- Outer ring of a small brushless motor's rotor. It holds the magnets and closes their magnetic circuit.
- Heights from the motor's mounting face.
- Fourteen magnets are bonded inside it, from z = 4.5 to 12. Their backs lie on a radius of 9.98, each 3.5 wide.
- Each magnet's back passes about 0.9 T into the ring. Keep the ring under 1.7 T.
- The cover's 20.04 spigot presses in from above, 3 deep, and its shoulder rests at z = 13. Fourteen notches in the spigot, 3.55 wide and up to z = 12, take the magnets' upper ends.
- The fixed base ends at z = 4.2, and the ring must not touch it.
- Up to 8,000 rpm and 0.11 N m, with cooling air from outdoors.
- Build rate: 12,000 a year. The motor should stay slim and light.

Magnetism sets the wall. Half of each magnet's flux turns left and half right, so the wall carries 3.5 / 2 x 0.9 = 1.6 T mm. At 1 mm thick that is 1.6 T, just inside the limit, and anything thicker only adds mass. Aluminium would be lighter but would not carry the flux, so the ring is mild steel.

The bore is 20.00. It leaves 0.02 mm behind the magnets for adhesive and gives the cover's spigot its 0.04 press. A 0.1 mm chamfer at the top edge starts the spigot. Outside, the ring is 22.

It runs from z = 4.5 to 13, so it covers the magnets fully, meets the cover's shoulder and clears the base by 0.3. I turn it from tube in one chucking, which keeps bore and outside true to each other, and nickel plate it against rust. It weighs about 4.4 g.

The model, in CadQuery:

```python
"""Rotor ring."""

import cadquery as cq

MOTOR_D = 22
RING_Z, RING_H, RING_BORE = 4.5, 8.5, 20  # the ring's wall carries the magnets' flux
COVER_Z = RING_Z + RING_H

r, bore = MOTOR_D / 2, RING_BORE / 2
ring = (
    cq.Workplane("XZ")
    .polyline([(bore, RING_Z), (r, RING_Z), (r, COVER_Z), (bore + 0.1, COVER_Z), (bore, COVER_Z - 0.1)])
    .close()
    .revolve(360, (0, 0, 0), (0, 1, 0))
)

result = ring
```
